- Joins the hand module of a tabletop hand exoskeleton to its post; height and swivel are set and locked by hand, without tools.
- Datum: post axis, z = 0 at the module's mid height, hand toward −y.
- Post: 50 mm tube with a 4 x 4 mm key along it at 255°. The module turns from −45° to +15° about +z, and the key ends both ways.
- A collar below and a 52 mm cap above lie 188 mm apart; at least 110 mm of travel is needed.
- Palm rails seat at z = ±40, each held by two M6 screws in 8 mm steel sleeves at x = −1 and 19, y = −48.
- The palm plate ends at x = −10.2, with an open slot 30 mm high that reaches x = −40.5, between y = −66 and −35.
- Loads: 100 N down, 54 mm from the post; 14 N m about the post against the key.
- Dry room; 10 a year.

The part has to grip, slide and stop on one tube, so I make it a slit ring in one piece with the block between the rails. It is printed in PETG, upright, so that the ring's pull runs along the layers.

The bore is 50.3 mm and the ring 64 mm high, which leaves 188 − 64 = 124 mm of travel. The block rises above the ring but stays 30 mm from the axis, so it passes the cap.

An M8 hand screw draws the ears together against a nut in a hexagonal pocket. The slit is 4 mm wide but only 1.5 at the ears' outer ends. They meet there, and the screw then pulls the ring instead of bending it. The ears' roots have 4 mm radii.

A recess inside the ring clears the key by 0.6 mm, and its ends stop the swivel: 14 N m at 27 mm is 520 N. The sleeve holes are reamed, with slots from the front for M6 nuts. A tongue 29.4 mm high enters the palm plate's slot.

The model, in CadQuery:

```python
"""Post mount. The black block at the palm's end, with its tongue and the slit ring round the post.
The ears meet at their outer ends, so that the hand screw pulls the ring and doesn't bend it: 11 MPa at most at 2 N m"""

import math
import cadquery as cq

POST_D = 50
KEY_W = 4
KEY_ANGLE = 255
KEY_ROOM = 0.6
SWIVEL = (-45, 15)  # back over the base, and forward as far as the stand bears a resting hand
PIVOT_Y = -56
PALM_X = -79
FRONT = -10
PALM_BACK = 21
MOUNT_BACK = 26
PLATE_H = 80
SLOT_H = 30
PALM_L, MOUNT_W, TONGUE_L = 69, 38, 30
MOUNT_SCREWS = (78, 98)
MOUNT_SCREW_Y = 8
MOUNT_NUT_Z = 28
SLEEVE_D = 8
RING_R, RING_H, CLAMP_BORE, SLIT = 31, 64, 50.3, 4
EAR_LEFT, EAR_RIGHT, EAR_Y, EAR_ROOT, CLAMP_Y = -16, 12, 56, 4, 40
EAR_HEEL, EAR_GAP, WEB_LEFT = 5, 1.5, -24
CLAMP_Z = (RING_H - PLATE_H) / 2
SCREW = {3: (5.5, 2.5, 0.5, 3.4), 4: (7, 3, 0.7, 4.5), 5: (8.5, 4, 0.8, 5.5), 6: (10, 5, 1, 6.6)}
NUT = {4: (7, 3.2), 5: (8, 4.7), 6: (10, 5.2), 8: (13, 6.8), 10: (16, 5), 16: (18, 3)}  # across flats, height


def polar(radius, angle, centre=(0, 0)):
    return centre[0] + radius * math.cos(math.radians(angle)), centre[1] + radius * math.sin(math.radians(angle))


def block(x0, x1, y0, y1, z0, z1):
    return cq.Workplane("XY").box(x1 - x0, y1 - y0, z1 - z0, centered=False).translate((x0, y0, z0))


def turned(*points):
    """A round solid about Z, from the (radius, z) points of its half section."""
    return cq.Workplane("XZ").polyline(points).close().revolve(360, (0, 0, 0), (0, 1, 0))


def nut_slots(x, y, d, seat, front=FRONT):
    """Above and below: the sleeve's seat, the hole for a rail screw, and the slot by which its nut goes in from the front."""
    flats, height = NUT[d]
    sleeve_r, screw_r = SLEEVE_D / 2, SCREW[d][3] / 2
    end = seat - height - 4.5
    hole = turned(
        (0, half), (sleeve_r + 0.4, half), (sleeve_r, half - 0.4), (sleeve_r, seat),
        (screw_r, seat), (screw_r, end), (0, end),
    ).translate((x, y, 0))
    slot = block(x - flats / 2 - 0.2, x + flats / 2 + 0.2, front, y + 0.6 * flats, seat - height - 0.4, seat)
    return hole.union(slot).mirror("XY", union=True)


left, front, half = PALM_X + PALM_L, PIVOT_Y + FRONT, PLATE_H / 2
first, last = KEY_ANGLE - SWIVEL[1], KEY_ANGLE - SWIVEL[0]
near, far = polar(KEY_W / 2, first - 90), polar(KEY_W / 2, last + 90)
ring_top = RING_H - half

# Ring and ears
body = (
    cq.Workplane("XY", origin=(0, 0, -half))
    .circle(RING_R)
    .extrude(RING_H)
    .union(block(EAR_LEFT, EAR_RIGHT, 0, EAR_Y, -half, ring_top))
)
body = (
    body.edges("|Z")
    .edges(cq.selectors.BoxSelector((EAR_LEFT - 1, 1, -half), (EAR_RIGHT + 1, RING_R, half)))
    .fillet(EAR_ROOT)
)
body = body.edges("|Z").edges(">Y").fillet(2)

# Mount, web and tongue
body = (
    body.union(block(left, left + MOUNT_W, PIVOT_Y, 0, -half, ring_top))
    .union(block(WEB_LEFT, left, PIVOT_Y + PALM_BACK + 0.5, 0, -half, ring_top))
    .union(block(left, left + MOUNT_W, front, PIVOT_Y + MOUNT_BACK, -half, half))
    .union(block(left - TONGUE_L, left, front, PIVOT_Y + PALM_BACK, 0.3 - SLOT_H / 2, SLOT_H / 2 - 0.3))
)

# Bore with its lead-in, and room for the key to swivel
bore_r = CLAMP_BORE / 2
body = body.cut(turned((0, -half), (bore_r + 0.8, -half), (bore_r, -half + 0.8), (bore_r, half), (0, half)))
key_room = (
    cq.Workplane("XY")
    .polyline([near, polar(POST_D, first, near), polar(POST_D, last, far), far])
    .close()
    .extrude(half, both=True)
    .intersect(cq.Workplane("XY").circle(POST_D / 2 + KEY_W + KEY_ROOM).extrude(half, both=True))
)
body = body.cut(key_room)

# Slit, clamp screw and its nut
for w, y in ((SLIT, EAR_Y - EAR_HEEL), (EAR_GAP, EAR_Y)):
    body = body.cut(block(-w / 2, w / 2, 0, y, -half, half))
clamp = cq.Workplane("YZ", origin=(EAR_LEFT, CLAMP_Y, CLAMP_Z))
body = body.cut(clamp.circle(8.6 / 2).extrude(EAR_RIGHT - EAR_LEFT))
nut_r = (NUT[8][0] / 2 + 0.15) / math.cos(math.radians(30))
body = body.cut(clamp.polyline([polar(nut_r, angle) for angle in range(30, 390, 60)]).close().extrude(NUT[8][1]))

# Mount screws
for x in MOUNT_SCREWS:
    body = body.cut(nut_slots(PALM_X + x, PIVOT_Y + MOUNT_SCREW_Y, 6, MOUNT_NUT_Z, front))

result = body
```
